- Holds a foam filter mat against the inside of a cabinet wall, over the louvres. Air must pass through the mat, not round it.
- Two in each machine, 120 a year. Mats are changed in service.
- Datum: the middle of the louvre field on the wall's inner face. The field is 80 mm wide and 92 mm high.
- Mat: 108 mm wide, 122 mm high, 13 mm thick, soft open-cell foam.
- Two M6 studs stand on the vertical middle line, 73 mm above and below the datum. Each has a flat head on the wall, 14 mm across and 1.2 mm thick, and 8 mm of thread beyond it.
- Room: 23 mm from the wall, where the switchgear begins; 16 mm at the studs, where a door stay swings past.
- Load: only the foam's own push. Dry, with fine grinding dust.

Dust takes the easiest way, so the mat needs its edges held as well as its face. A shallow tray does both. It is 108.1 mm wide and 123.1 mm high inside, close round the mat, and its face stands 12 mm off the wall, which squeezes the 13 mm foam by 1 mm. The side walls end 0.5 mm short of the steel, so they never hold the tray off its studs.

Four windows of 40 x 48 mm open the face over the whole louvre field. The 6 mm bars between them keep the soft foam from bulging out.

The foam pushes lightly, so 0.91 mm sheet is enough, stiffened by the bent walls. Galvanised steel needs no paint, and with open corners nothing is welded.

At top and bottom a 22 mm foot turns outward and rests on the stud heads. Its 8 mm holes give 1 mm of play round each M6 stud, for studs welded slightly out of place. Two nuts free the mat.

The model, in FreeCAD:

```python
"""Filter retainer."""

import math
import FreeCAD as App
import Part
from FreeCAD import Vector

EDGE = 0.5
MAT_T = 13
MAT_ROOM = 12
RETAINER_T, RETAINER_R = 0.91, 0.9
RETAINER_SPAN, RETAINER_W, RETAINER_SIDE = 124, 109, 104
RETAINER_FLANGE, RETAINER_PITCH, RETAINER_HOLE = 22, 146, 8
RETAINER_WINDOW, RETAINER_BAR, RETAINER_CORNER = (40, 48), 6, 3
STUD_HEAD_T = 1.2
X = Vector(1, 0, 0)
Y = Vector(0, 1, 0)


def polar(radius, angle):
    return radius * math.cos(math.radians(angle)), radius * math.sin(math.radians(angle))


def bolt_circle(diameter, count, start=0):
    return [polar(diameter / 2, start + k * 360 / count) for k in range(count)]


def corners(pitches, centre=(0, 0)):
    return [(centre[0] + i * pitches[0] / 2, centre[1] + j * pitches[1] / 2) for i in (-1, 1) for j in (-1, 1)]


def folded(points, normal, thickness, radius):
    """The section of a sheet that is bent along this middle line."""
    middle, offset = radius + thickness / 2, thickness / 2
    edges, ends = [], []
    # out along one face of the sheet and back along the other
    for path in (points, points[::-1]):
        last = path[0] + normal.cross((path[1] - path[0]).normalize()) * offset
        if ends:
            edges.append(Part.LineSegment(ends[-1], last).toShape())
        ends.append(last)
        # every bend is a right angle
        for before, corner, after in zip(path, path[1:], path[2:]):
            a = (corner - before).normalize()
            b = (after - corner).normalize()
            centre = corner + (b - a) * middle
            r = middle - offset * normal.cross(a).dot(b)
            bend = [centre - b * r, centre + (a - b).normalize() * r, centre + a * r]
            edges.append(Part.LineSegment(last, bend[0]).toShape())
            edges.append(Part.Arc(*bend).toShape())
            last = bend[2]
        end = path[-1] + normal.cross((path[-1] - path[-2]).normalize()) * offset
        edges.append(Part.LineSegment(last, end).toShape())
        ends.append(end)
    edges.append(Part.LineSegment(ends[-1], ends[0]).toShape())
    return Part.Face(Part.Wire(edges))


RETAINER_WINDOWS = corners([size + RETAINER_BAR for size in RETAINER_WINDOW])
RETAINER_STUDS = bolt_circle(RETAINER_PITCH, 2, 90)

foot, top, span, side = STUD_HEAD_T + RETAINER_T / 2, MAT_ROOM + RETAINER_T / 2, RETAINER_SPAN / 2, RETAINER_W / 2
half = [(span, top), (span, foot), (span + RETAINER_FLANGE, foot)]

line = [Vector(-RETAINER_SIDE / 2, y, z) for y, z in [(-y, z) for y, z in half[::-1]] + half]
piece = folded(line, X, RETAINER_T, RETAINER_R).extrude(X * RETAINER_SIDE)

line = [Vector(x, -RETAINER_SIDE / 2, z) for x, z in [(-side, EDGE), (-side, top), (side, top), (side, EDGE)]]
flanges = folded(line, Y, RETAINER_T, RETAINER_R).extrude(Y * RETAINER_SIDE)
piece = piece.fuse(flanges).removeSplitter()

width, length = RETAINER_WINDOW
cuts = []
for x, y in RETAINER_WINDOWS:
    window = Part.makeBox(width, length, MAT_T, Vector(x - width / 2, y - length / 2, 0))
    upright = [e for e in window.Edges if e.BoundBox.ZLength > MAT_T / 2]
    cuts.append(window.makeFillet(RETAINER_CORNER, upright))
for x, y in RETAINER_STUDS:
    cuts.append(Part.makeCylinder(RETAINER_HOLE / 2, MAT_T, Vector(x, y, 0)))

result = piece.cut(cuts).removeSplitter()
Part.show(result)
```
